Design a foot for a steel kitchen board that weighs about half a kilogram. Each board stands on six, so we need 300,000 a year.

The foot fits a plain 4 mm hole in a flange 1.2 mm thick. Measured from the hole's centre, the flange's free edge is 3.5 mm away, and on the other side the sheet starts to bend upward at 4.5 mm. Above the flange there is 7.8 mm of free height, below a steel rod. The flange's underside should stand between 4 and 6 mm off the worktop.

The board must not slide or scratch the worktop. In the worst case one foot briefly takes 95 N. It is washed in hot water with detergent and may touch food. It has to go in by hand without glue, and must not drop out in the sink. The range's colour is pale green.

Grip, hot water and food contact point to silicone, coloured pale green. One soft piece can be both pad and fastener, so nothing else is needed to hold it.

The pad is 10 mm across and 5 mm high. Its lower edge is rounded by 0.8 mm, which leaves an 8.4 mm contact circle; 95 N on that is 1.7 MPa. How far the pad squashes is to be tested.

A 4 mm stem fills the hole over the 1.2 mm of sheet. Above it a barb of 5.2 mm overlaps the hole's rim by 0.6 mm all round. It tapers to 2.8 mm at the tip, so it enters the hole easily and should squeeze through under thumb pressure; that and its hold are to be tested. The barb stands 3 mm above the flange, well below the rod.

Feet are compression-moulded many at a time. The mould parts at the pad's top, and the barb is small enough to strip out of the upper half.

The part in OpenSCAD (millimetres):

```openscad
// Foot. A pad under the flange, and a barbed stem that snaps through it.

$fn = 96;

SHEET = 1.2;
FOOT_D = 10;
FOOT_H = 5;
FOOT_EDGE_R = 0.8;
STEM_D = 4;
BARB_D = 5.2;
BARB_TIP_D = 2.8;
BARB_LAND = 0.5;
BARB_H = 3;
FLANGE_Z = FOOT_H + SHEET;

module foot() {
    rotate_extrude()
        polygon(concat(
            [[0, 0]],
            [for (i = [0 : $fn / 4])
                let (a = -90 + i * 360 / $fn)
                [FOOT_D / 2 - FOOT_EDGE_R + FOOT_EDGE_R * cos(a),
                 FOOT_EDGE_R + FOOT_EDGE_R * sin(a)]],
            [
                [FOOT_D / 2, FOOT_H],
                [STEM_D / 2, FOOT_H],
                [STEM_D / 2, FLANGE_Z],
                [BARB_D / 2, FLANGE_Z],
                [BARB_D / 2, FLANGE_Z + BARB_LAND],
                [BARB_TIP_D / 2, FLANGE_Z + BARB_H],
                [0, FLANGE_Z + BARB_H]
            ]
        ));
}

foot();
```
